Guides ice from a refrigerator's port into a glass, behind two swinging paddles. Coordinates (x,y,z) in mm from cup recess middle, mid-height and face; z forward.
- Port: 55 wide, 40 high, lower lip (0,130,−113.5), leaning 17° forward at the top.
- Exit: a paddle leaves a 58 mm round room at (0,52,−60), its axis leaning back 12° upward. Clear passage 45 or more.
- Housing bosses for 2.9 mm screws: (±65.5,163,−36.8), (±65.5,108,−95.8).
- It closes the rear of saddles holding 6 mm pins at (±47,163,−31), (±47,108,−90).
- It stops the paddles at y,z (128,−59), (162,−78) and (137,−93), both sides; up to 297 N per pair.
- Two V3 microswitches, lever tips (47,126,−56), (−47,162,−81).
- A 68×10×1.6 lamp board at (0,142,−40.5) lights the glass through it.
- Four 1.3 mm wires, for the lamps and the right switch, cross its front at y,z (152.5,−40).
- It slides in from above.
- Food contact, cold, wet; 100,000 yearly.

Light has to pass through it and ice touches it, so I mould it in clear food-grade copolyester, with 2.2 mm walls round the passage.

The spout is 55 mm across outside, which leaves a 50.6 mm bore and a 1.5 mm gap to the paddle. Above it the passage flares at 25 degrees into a hopper about 62 mm wide inside, wider than the port. The mouth is cut to the port's slope.

Four ears reach the housing's bosses. Their screw slots are open at the outer end, and a cap on each ear sits 0.4 mm behind a pivot pin at its saddle, so the pins can't leave their saddles.

Ribs 3 mm thick stop the paddles, with one right beside each switch lever's tip, so that little play comes between stop and switch. Each switch sits on a pin and a screw boss.

In front, two slotted fins hold the lamp board above a sloping shelf that drains forward, with the lamps aimed through the wall and out of the spout. The slots are open at the front and slope down that way, so silicone keeps the board in them.

The part in CadQuery (millimetres):

```python
"""Funnel, drawn about the middle of its exit, with y up its leaning axis; HOUSING turns the brief's places into these."""

from math import cos, radians, sin, tan
import cadquery as cq

WALL, THIN = 2.5, 2
DRAFT, RIB_DRAFT = 1, 0.6
PLAY = 0.2
WINDOW_X = 40.7
SWITCH_SCREW_L = 19
FUNNEL_PILOT_D = 2.5
CLEAR_D = 3.2
BOSS_D = 6.2
BOARD_T = 1.6
WATER_PIVOT, ICE_PIVOT = (163, -31), (108, -90)
PIN_D = 6
SADDLE_X = 47
SADDLE_T = 3
EAR_GAP, EAR_SCREW_X, EAR_END, EAR_W, EAR_FLANGE, EAR_LEAD = 5.8, 65.5, 71, 12, (7.5, 3), 1
CAP = PIN_D / 2 + PLAY
COIL_X = 51
LUG_CORNER = (-33, -25)
WATER_ARM = 37
WATER_SWING = 4.1
ICE_W = 79
ARM_T = 3.4
TAIL_H = 9
ICE_ARM = 54
ICE_SWING = 2.9
OUTLET, LEAN = (52, -60), 12
OUTLET_D, SPOUT_L, SPOUT_TAPER, FLARE, FUNNEL_T = 55, 22, 4, 25, 2.2
HOPPER_W, HOPPER_FRONT, HOPPER_BACK, HOPPER_R = 66, 31, -36, 5
MOUTH = [(171, -33), (171, -98), (118, -114)]
STOP_T, STOP_L, REST_ARM, PEG_D = 3, 9, 29, 4.4  # ribs that end the paddles' swing
LIGHT, LIGHT_AIM, LED_ROOM = (142, -40.5), 12, 7  # the light is aimed back, through the clear wall and out of the outlet
LIGHT_W = 68
LIGHT_H = 10
WIRE_WAY = (152.5, -40)
WIRE_WAY_W = 4
SWITCH_T = 10.3
SWITCH_HOLE = 3.1
SWITCH_HOLES = [(11.1, -5.15), (-11.1, 5.15)]  # screw, pin
LEVER_HINGE = (-11.5, 8.2)
LEVER_L = 26
LEVER_OFF = 0.9
LEVER_TILT = 6.9
SWITCH_X, SWITCH_GAP = 41.5, 0.1


def slope(angle):
    return tan(radians(angle))


def polar(length, angle, start=(0, 0)):
    return start[0] + length * cos(radians(angle)), start[1] + length * sin(radians(angle))


def shifted(point, by):
    return point[0] + by[0], point[1] + by[1]


def flat(point, angle=0):
    """A place in a sketch, turned by the angle."""
    return cq.Location((point[0], point[1], 0), (0, 0, 1), angle)


def up(z):
    return cq.Location((0, 0, z))


PIVOTS = (WATER_PIVOT, ICE_PIVOT)
FUNNEL_AT = cq.Location((0, *OUTLET), (1, 0, 0), -LEAN)
HOUSING = FUNNEL_AT.inverse
LIGHT_ON = cq.Location((0, *LIGHT), (1, 0, 0), 90 + LIGHT_AIM)
SHELF = cq.Plane(HOUSING * LIGHT_ON * up(BOARD_T + LED_ROOM))
OVER = cq.Location((0, 0, 0), (1, 0, 0), 180)


def mount(x, touch, angle):
    """Where a switch lies beside the funnel: its lever runs along the angle, with its tip just short of the paddle."""
    tip = polar(LEVER_OFF, LEVER_TILT + 90, polar(LEVER_L, LEVER_TILT, LEVER_HINGE))
    side = cq.Plane((x, *touch), (0, *polar(1, angle)), (-1, 0, 0))
    return cq.Location(side) * flat((-tip[0], -tip[1] - SWITCH_GAP))


def inward(switch, hole):
    """A place in the middle of a switch's thickness, with z toward the funnel."""
    place = switch * up(SWITCH_T / 2) * flat(hole)
    return place * OVER if place.toTuple()[0][0] < 0 else place


WATER_TOUCH, ICE_TOUCH = (-WATER_ARM, LUG_CORNER[1]), (ICE_ARM, TAIL_H)
SWITCHES = [mount(SWITCH_X + SWITCH_T, shifted(WATER_TOUCH, WATER_PIVOT), 180), mount(-SWITCH_X, shifted(ICE_TOUCH, ICE_PIVOT), 0)]


def spout_r(v):
    return OUTLET_D / 2 + v * slope(SPOUT_TAPER)


def hopper_section(grow, radius):
    """The hopper's outline, slightly crowned at the front and back."""
    half = HOPPER_W / 2 - 0.5
    crown = HOPPER_W / 2 * slope(DRAFT) * (half + grow) / half
    half, front, back = half + grow, HOPPER_FRONT + grow, HOPPER_BACK - grow
    points = [(0, front), (-half, front - crown), (-half, back + crown), (0, back), (half, back + crown), (half, front - crown)]
    return cq.Sketch().polygon(points + points[:1]).vertices("not(>Y or <Y)").fillet(radius)


def chute(inset):
    """Spout, flare and hopper as a solid, or the passage through them."""
    flare = SPOUT_L + inset * slope((FLARE + SPOUT_TAPER) / 2)
    body = (
        cq.Workplane("YZ")
        .polyline([(-10, 0), (-10, spout_r(-10) - inset), (flare, spout_r(flare) - inset), (140, spout_r(flare) - inset + (140 - flare) * slope(FLARE)), (140, 0)])
        .close()
        .revolve(360, (0, 0, 0), (1, 0, 0))
    )
    widening = 160 * slope(DRAFT)
    narrow = hopper_section(-inset - 1.1, HOPPER_R - inset)
    wide = hopper_section(widening - inset - 1.1, HOPPER_R - inset + widening)
    hopper = (
        cq.Workplane("XZ", origin=(0, SPOUT_L - 40, 0))
        .placeSketch(narrow, wide.moved(up(-160)))
        .loft(ruled=True)
    )
    return body.intersect(hopper)


def light_well():
    """The pocket for the light board, in front of the hopper; its floor drains to the front."""
    outline = cq.Sketch().rect(HOPPER_W - 3.4, 40).vertices().fillet(2)
    well = (
        cq.Workplane("XZ", origin=(0, 60, HOPPER_FRONT + 1.5 + 20))
        .placeSketch(outline)
        .extrude(-85, taper=-RIB_DRAFT)
    )
    return well.intersect(cq.Workplane(SHELF).rect(400, 400).extrude(-200))


def ear_section(x, flange):
    """The ear's channel section at x, with draft."""
    grow = (EAR_SCREW_X - x) * slope(RIB_DRAFT)
    lead = grow * slope(45 / 2)
    edge, inner = EAR_W / 2 + grow, EAR_W / 2 - THIN - grow
    back = -EAR_GAP - THIN - grow
    half = [(EAR_W / 2 - EAR_LEAD + lead, -EAR_GAP + grow), (edge, -EAR_GAP - EAR_LEAD + lead), (edge, back - flange), (inner, back - flange), (inner, back)]
    return [(s * y, z) for s in (-1, 1) for y, z in half[::-s]]


def ear():
    """One of the funnel's four ears, about the pivot that it backs up."""
    root, cap_end = HOPPER_W / 2 - HOPPER_R, SADDLE_X + SADDLE_T / 2
    body = (
        cq.Workplane("YZ", origin=(root, 0, 0))
        .polyline(ear_section(root, EAR_FLANGE[0])).close()
        .workplane(offset=EAR_END - root)
        .polyline(ear_section(EAR_END, EAR_FLANGE[1])).close()
        .loft(ruled=True)
    )
    cap = (  # the cap behind the pin
        cq.Workplane("YZ", origin=(root, 0, 0))
        .center(0, -CAP - 2)
        .rect(WALL, 4)
        .extrude(cap_end - root, taper=RIB_DRAFT)
    )
    slot = (
        cq.Workplane("XY")
        .center(EAR_SCREW_X + 5, 0)
        .slot2D(10 + 2 * PLAY + CLEAR_D, CLEAR_D)
        .extrude(-15)
    )
    return body.union(cap).cut(slot)


side_view = HOUSING * cq.Location(cq.Plane.named("YZ"))  # for places on the housing
stops = [(flat(WATER_PIVOT, WATER_SWING) * flat(WATER_TOUCH), WINDOW_X),
         (flat(ICE_PIVOT) * flat((REST_ARM, -PIN_D / 2)), COIL_X),
         (flat(ICE_PIVOT, ICE_SWING) * flat(ICE_TOUCH, 180), WINDOW_X)]
wall_x = HOPPER_W / 2 - 0.5
root, lip = [SHELF.toWorldCoords((0, y, WALL)).toTuple()[1:] for y in (-11, 25)]

# fins and shelf for the light
fins = (
    cq.Workplane("YZ")
    .polyline([root, (140, root[1]), (140, 70), lip])
    .close()
    .extrude(HOPPER_W / 2 + 1.2, both=True, taper=DRAFT)
)
outline = (
    cq.Workplane(cq.Plane(side_view))
    .polyline([(OUTLET[0], -20), (100, -20), (100, MOUTH[0][1]), *MOUTH, (OUTLET[0], MOUTH[2][1])])
    .close()
    .extrude(HOPPER_W, both=True, taper=RIB_DRAFT)
)
funnel = chute(0).union(fins).intersect(outline)

right_ear = ear()
left_ear = right_ear.mirror("YZ")
for pivot in PIVOTS:
    place = HOUSING * cq.Location((0, *pivot))
    for part in (left_ear, right_ear):
        funnel = funnel.union(cq.Workplane(obj=part.val().moved(place)))

funnel = funnel.cut(light_well())

# a slot in each fin takes the light board
board = (
    cq.Workplane(SHELF)
    .workplane(offset=-LED_ROOM)
    .center(0, LIGHT_H / 2)
    .rect(LIGHT_W + 2, 2 * LIGHT_H)
    .extrude(-BOARD_T - PLAY)
)
funnel = funnel.cut(board)

# the water paddle's end, the ice paddle's rest under its springs, and its end
grow = (ICE_W / 2 - ARM_T - wall_x) * slope(RIB_DRAFT)
stop = cq.Sketch().rect(STOP_T + 2 * grow, STOP_L + 2 * grow).vertices().fillet(0.5 + grow)
for place, reach in stops:
    rib = (
        cq.Workplane(cq.Plane(side_view * up(wall_x) * place * flat((0, -STOP_L / 2))))
        .placeSketch(stop)
        .extrude(reach - wall_x, taper=RIB_DRAFT)
    )
    funnel = funnel.union(rib).union(rib.mirror("YZ"))

for switch in SWITCHES:  # each switch sits on a screw boss and a pin
    boss, peg = [cq.Plane(HOUSING * inward(switch, hole) * up(SWITCH_T / 2)) for hole in SWITCH_HOLES]
    for seat, d in ((boss, BOSS_D), (peg, PEG_D)):
        funnel = funnel.union(cq.Workplane(seat).circle(d / 2).extrude(SWITCH_X - wall_x, taper=-DRAFT))
    funnel = funnel.union(cq.Workplane(peg).circle((SWITCH_HOLE - PLAY) / 2).extrude(-5, taper=DRAFT))
    funnel = funnel.cut(cq.Workplane(boss).circle(FUNNEL_PILOT_D / 2).extrude(SWITCH_SCREW_L - SWITCH_T + 0.7))

# slots that guide the wires
wire_way = (
    cq.Workplane(cq.Plane(side_view))
    .center(WIRE_WAY[0], WIRE_WAY[1] + 4)
    .slot2D(10 + WIRE_WAY_W, WIRE_WAY_W, 90)
    .extrude(HOPPER_W, both=True)
)
funnel = funnel.cut(wire_way).cut(chute(FUNNEL_T))

result = funnel
```
